The front window of a work light's head lets out the beams of 14 LEDs and keeps out rain and dust. It lies on a foam gasket, 3.4 wide and 3 thick, on the housing's land. Heights are from that land, x and y from the head's tilt axis. The gasket's outer edge runs from x -80.4 to 80.4 and y -15.4 to 109.4, less a notch at the bottom, 60 wide at y 25.6 and 106 at y -15.4. The lens holder's rim supports the window at 2, and a screwed frame, which overlaps the gasket's width, comes down to 4. Ten screw bosses, 7.5 across, stand round it with their centres 4.4 outside the gasket's edge; the top row is at x 0 and ±56. Knocks from stones and tools are likely. The quantity is 5,000 a year.

Polycarbonate is the clear plastic that stands knocks. The space between the rim and the frame gives 2 mm of thickness, and the foam is then squeezed from 3 to 2 mm.

The window could run out under the screws, but holes in clear PC are where cracks start, and the extra width, outside the gasket, would seal nothing. I end it at the gasket's outer edge, where the ten bosses keep it in place with about 0.6 mm of play.

It is moulded flat in a polished tool. The gate leaves a rough mark, which must lie neither in the beam nor on the foam. So a tab, 12 wide, sticks out 2 mm past the gasket at x 28, midway between two bosses and hidden under the frame. The edges have 2 degrees of draft.

The part in FreeCAD (millimetres):

```python
"""Cover. Its z starts at its underside, 2 above the land; COVER_Z and BEZEL_Z (the frame's underside) count from the tilt axis."""

import math
import FreeCAD as App
import Part
from FreeCAD import Vector

HEAD_HALF = [(24, 15, 10), (47, -26, 8), (91, -26, 15), (91, 120, 20)]
COVER_Z = 22.1
BEZEL_Z = 24.1
COVER_INSET = 10.6
GATE_X, GATE_TAB = 28, (12, 2)  # the cover is gated between two screws, on a tab past the gasket


def mirrored(half):
    return half + [(-x, y, r) for x, y, r in reversed(half)]


def corners(plan, inset=0, draft=0):
    """Each corner moved in by inset and draft: its point, radius, and the ways in and out."""
    for a, b, c in zip(plan[-1:] + plan[:-1], plan, plan[1:] + plan[:1]):
        u = Vector(b[0] - a[0], b[1] - a[1], 0).normalize()
        v = Vector(c[0] - b[0], c[1] - b[1], 0).normalize()
        turn = math.copysign(1, u.cross(v).z)
        radius = max(b[2] - inset * turn, min(b[2], 2)) - draft * turn
        move = Vector(-u.y - v.y, u.x + v.x, 0) * ((inset + draft) / (1 + u.dot(v)))
        yield Vector(b[0], b[1], 0) + move, radius, u, v


def outline(plan, inset=0, draft=0, z=0):
    """The closed wire of a plan at height z, with its corners rounded."""
    arcs = []
    for p, r, u, v in corners(plan, inset, draft):
        p = p + Vector(0, 0, z)
        half = math.acos(u.dot(v)) / 2
        start = p - u * (r * math.tan(half))
        middle = p + (v - u).normalize() * (r * (1 / math.cos(half) - 1))
        end = p + v * (r * math.tan(half))
        arcs.append((start, middle, end))
    edges = []
    for arc, following in zip(arcs, arcs[1:] + arcs[:1]):
        edges.append(Part.Arc(*arc).toShape())
        edges.append(Part.LineSegment(arc[2], following[0]).toShape())
    return Part.Wire(edges)


def tapered(plan, inset=0, height=BEZEL_Z - COVER_Z, taper=2):
    """The solid on a plan, narrowing upwards by taper degrees a side."""
    draft = height * math.tan(math.radians(taper))
    return Part.makeLoft([outline(plan, inset), outline(plan, inset, draft, height)], True, True)


HEAD = mirrored(HEAD_HALF)

gate_y = HEAD_HALF[-1][1] - COVER_INSET
tab = tapered([
    (GATE_X - GATE_TAB[0] / 2, gate_y - GATE_TAB[1], 1),
    (GATE_X + GATE_TAB[0] / 2, gate_y - GATE_TAB[1], 1),
    (GATE_X + GATE_TAB[0] / 2, gate_y + GATE_TAB[1], 1),
    (GATE_X - GATE_TAB[0] / 2, gate_y + GATE_TAB[1], 1),
])

cover = tapered(HEAD, COVER_INSET).fuse(tab).removeSplitter()

result = cover
Part.show(result)
```
